Two optical receptacles in a fibre transceiver must be held firmly against half-round saddles in the housing, while each plug pushes back with 5 N, and the joint has to block radio noise. In mm, with x from the middle, y back from the nose and z up from its lowest point, their 3.0 necks lie at x ±3.125, z 5.0, from y 12.6 to 19.5, with 4.4 flanges from y 11.9 and cans on circuit ground behind that must not be touched. This lower half has a bay 10.9 wide below the housing's face at z 5.0, which has an M1.6 tapped hole at x 0, y 17.3. A latch tail 2.6 wide moves up through the bay as far back as y 15.1, and a sheet floor slides on from the rear with its inner face at z 2.2; contact springs in it, 1.5 wide in slots 2.5 wide at x ±3.45, need it backed up beside them. 200,000 a year.

A clamp that also shields should be solid metal, and this one can leave a die in a single pull. It is cast in zinc and plated with nickel.

The block is 10.8 mm wide and runs from y 11.9 to 19.0, which keeps it 0.5 mm from the cans. Its top ends 0.2 mm below the housing's face. The screw force therefore goes into the two necks and not into a metal joint, and the slit left for noise is thin.

The cradles are 3.05 mm in diameter, with wider pockets in front for the flanges. A fork 2.9 mm wide lets the latch tail through.

The countersunk screw sits between the necks, its head recessed above the sheet floor. Four beads, one on each side of each contact spring, reach 0.04 mm past the floor's inner face and so press on it. They slope at the rear, so the sheet can slide over them.

CAD program (CadQuery, mm):

```python
"""Optics retainer. Lower half of the wall round both necks. It stands off the body by a slit, so that its screw clamps the necks."""

import cadquery as cq

LENGTH = 57.2
UNDER = 2.0                                                 # outer face of the sheet floor
HOOK_Y = LENGTH - 45
HOOK_L = 2.65
HOOK_W = 2.6
PORT_X, PORT, FLOOR_Z = 6.25 / 2, 4.69, 2.65
AXIS_Z = FLOOR_Z + PORT / 2
SHEET = 0.2
RELIEF = 0.5
FINGER_W = 1.5
LOW_FINGER_X = 3.45
TAIL_SLOT_W, TAIL_SLOT_END = HOOK_W + 0.3, HOOK_Y + HOOK_L + 0.45    # way for the lever's tail
PLAY = 0.05
RIM_Z = UNDER + SHEET + PLAY
DRAFT = 1
FLANGE_Y, FLANGE_D, NECK_Y, NECK_D = 11.9, 4.4, 12.6, 3.0   # a plug's front can come back as far as y 11.9
CAN_Y = 19.5
SADDLE_END = CAN_Y - 0.5                                    # the cans are on circuit ground and keep clear of the housing
RETAINER_W, HORN_X, HORN_Z, BEAD_W, BEAD_Z = 10.8, 2.3, 3.8, 0.6, UNDER + SHEET - 0.04
CLAMP_Y = 17.3
CLAMP_Z = 2.5
CLAMP_HEAD = 3.0
SLIT = 0.2                                                  # between retainer and body
SCREW_HOLE = 1.8


def about(middle, size):
    return middle - size / 2, middle + size / 2


def block(x, y, z, taper=0):
    """A block between two values on each axis; with taper it narrows from the first z toward the second."""
    return (
        cq.Workplane("XY", origin=(sum(x) / 2, sum(y) / 2, z[0]))
        .rect(x[1] - x[0], y[1] - y[0])
        .extrude(z[1] - z[0], taper=taper)
    )


def across(x, points):
    """A side profile of (y, z) points, extruded between two values of x."""
    return cq.Workplane("YZ", origin=(x[0], 0, 0)).polyline(points).close().extrude(x[1] - x[0])


def cradles(y, z, d):
    """Round seats for both optics between two values of y."""
    return (
        cq.Workplane("XZ", origin=(0, y[1], 0))
        .pushPoints([(-PORT_X, z), (PORT_X, z)])
        .circle(d / 2)
        .extrude(y[1] - y[0])
    )


def countersink():
    """The hole for the retainer's screw, with a recess that runs out to the rear."""
    head, hole = CLAMP_HEAD / 2 + PLAY, SCREW_HOLE / 2
    seat = CLAMP_Z + SHEET - PLAY
    points = [(0, UNDER), (head, UNDER), (head, seat), (hole, seat + head - hole), (hole, AXIS_Z), (0, AXIS_Z)]
    return (
        cq.Workplane("XZ", origin=(0, CLAMP_Y, 0))
        .polyline(points)
        .close()
        .revolve(360, (0, 0, 0), (0, 1, 0))
        .union(block(about(0, 2 * head), (CLAMP_Y, CAN_Y), (UNDER, seat)))
    )


width = about(0, RETAINER_W)
retainer = block(width, (FLANGE_Y, SADDLE_END), (RIM_Z, AXIS_Z - SLIT), taper=DRAFT)

# lead-in for the sheet floor, and beads against which the contact springs press it
retainer = retainer.cut(
    across(width, [(SADDLE_END - RELIEF, RIM_Z), (SADDLE_END, RIM_Z), (SADDLE_END, CLAMP_Z)])
)
bead = [(NECK_Y, RIM_Z), (NECK_Y, BEAD_Z), (CLAMP_Y, BEAD_Z), (SADDLE_END - RELIEF, RIM_Z)]
for x in about(LOW_FINGER_X, FINGER_W + 2 * RELIEF + BEAD_W):
    retainer = retainer.union(across(about(x, BEAD_W), bead)).union(across(about(-x, BEAD_W), bead))

# fork round the lever's tail, blunt horns, and cradles for flange and neck
retainer = (
    retainer
    .cut(block(about(0, TAIL_SLOT_W), (FLANGE_Y, TAIL_SLOT_END), (UNDER, AXIS_Z)))
    .cut(block(about(0, 2 * HORN_X), (FLANGE_Y, TAIL_SLOT_END), (HORN_Z, AXIS_Z)))
    .cut(block(width, (FLANGE_Y, NECK_Y + PLAY), (HORN_Z, AXIS_Z)))
    .cut(cradles((FLANGE_Y, NECK_Y + PLAY), AXIS_Z, FLANGE_D + 2 * PLAY))
    .cut(cradles((NECK_Y, CAN_Y), AXIS_Z + PLAY / 2, NECK_D + PLAY))
    .cut(countersink())
)

result = retainer
```
